- Clamps the upper lip of a rubber bellows under a mower's chassis floor, so that jets of water stay out.
- Datum: the floor's flat underside, z = 0, and the bellows' axis.
- Lip: 1.4 mm thick, flat out to a radius of 50.5 mm. The folds reach out to a radius of 45.1 mm and must move freely.
- Floor: four pilot holes for 3.9 mm thread-forming screws on a 56 mm radius, at 45 degrees to the mower's axes.
- Room: a moving guard comes up to 29 mm below the floor; the floor is flat to a radius of 80 mm.
- The lip must be squeezed evenly between screws 79 mm apart, for years, without retightening.
- 30,000 a year.

Only four screws hold the ring, so the danger is that it bows between them and leaks. Glass-filled polypropylene is stiff, creeps little and moulds in one piece.

The flat ring is 3 mm thick, from a radius of 45.6 mm, just clear of the folds, to 54 mm. Alone it would be too limber. A rib 7 mm deep on its underside makes the section about 18 times as stiff in bending, and still stays far above the guard.

At each screw a pad 1.5 mm high meets the floor. The pads take the clamp, so the rubber sees a fixed gap whatever the screwdriver's torque. A sealing bead 0.4 mm high at a radius of 48 mm leaves 1.1 mm for the 1.4 mm lip, a squeeze of a fifth. Four round lugs carry the screws outside the lip, which therefore needs no holes. Everything draws straight along the axis.

CAD program (FreeCAD, mm):

```python
"""Bellows ring. Here z = 0 is the ring's flat upper face, 1.5 below the floor; its pads rise to the floor at z = 1.5."""

import math
import FreeCAD as App
import Part
from FreeCAD import Vector

BIG_CLEAR = 4.3
WALL = 3
BELLOWS_R = (35, 44)
RING_SCREW_R = 56
LIP_GAP = 1.5
BEAD_H = 0.4
BEAD_R = (29.6, 48)
RING_R = RING_SCREW_R - 2
EAR_R = 6


def bore(p, z0, z1, d):
    return Part.makeCylinder(d / 2, abs(z1 - z0), Vector(p.x, p.y, min(z0, z1)))


def around(radius, count, start=0.0):
    return [Vector(radius * math.cos(math.radians(start + 360 * k / count)), radius * math.sin(math.radians(start + 360 * k / count)), 0) for k in range(count)]


def turned(*corners):
    """A body of revolution about z from its section: corners (r, z)."""
    points = [Vector(r, 0, z) for r, z in corners]
    section = Part.Face(Part.makePolygon(points + points[:1]))
    return section.revolve(Vector(0, 0, 0), Vector(0, 0, 1), 360)


def bead(r, z):
    """A sealing bead on a level face."""
    return turned((r - 0.7, z), (r + 0.7, z), (r + 0.3, z + BEAD_H), (r - 0.3, z + BEAD_H))


RING_SCREWS = around(RING_SCREW_R, 4, 45)

# Outline: the rim, with a round ear at each screw; they meet at +-a from the screw
a = math.degrees(math.acos((RING_R**2 + RING_SCREW_R**2 - EAR_R**2) / (2 * RING_R * RING_SCREW_R)))
starts = around(RING_R, 4, 45 - a)
tips = around(RING_SCREW_R + EAR_R, 4, 45)
ends = around(RING_R, 4, 45 + a)
middles = around(RING_R, 4, 90)
edges = []
for k in range(4):
    edges.append(Part.Arc(starts[k], tips[k], ends[k]).toShape())
    edges.append(Part.Arc(ends[k], middles[k], starts[(k + 1) % 4]).toShape())

clamp = Part.Face(Part.Wire(edges)).extrude(Vector(0, 0, -WALL))
clamp = clamp.cut(Part.makeCylinder(BELLOWS_R[1] + 1.6, WALL + 2, Vector(0, 0, -WALL - 1)))

r = BEAD_R[1]
skirt = turned((r - 1.25, -WALL), (r - 1.1, -WALL - 7), (r + 1.1, -WALL - 7), (r + 1.25, -WALL))
pads = [bore(p, 0, LIP_GAP, 9) for p in RING_SCREWS]
clamp = clamp.multiFuse([bead(r, 0), skirt] + pads).removeSplitter()
for p in RING_SCREWS:
    clamp = clamp.cut(bore(p, -WALL - 1, LIP_GAP + 1, BIG_CLEAR))

result = clamp
Part.show(result)
```
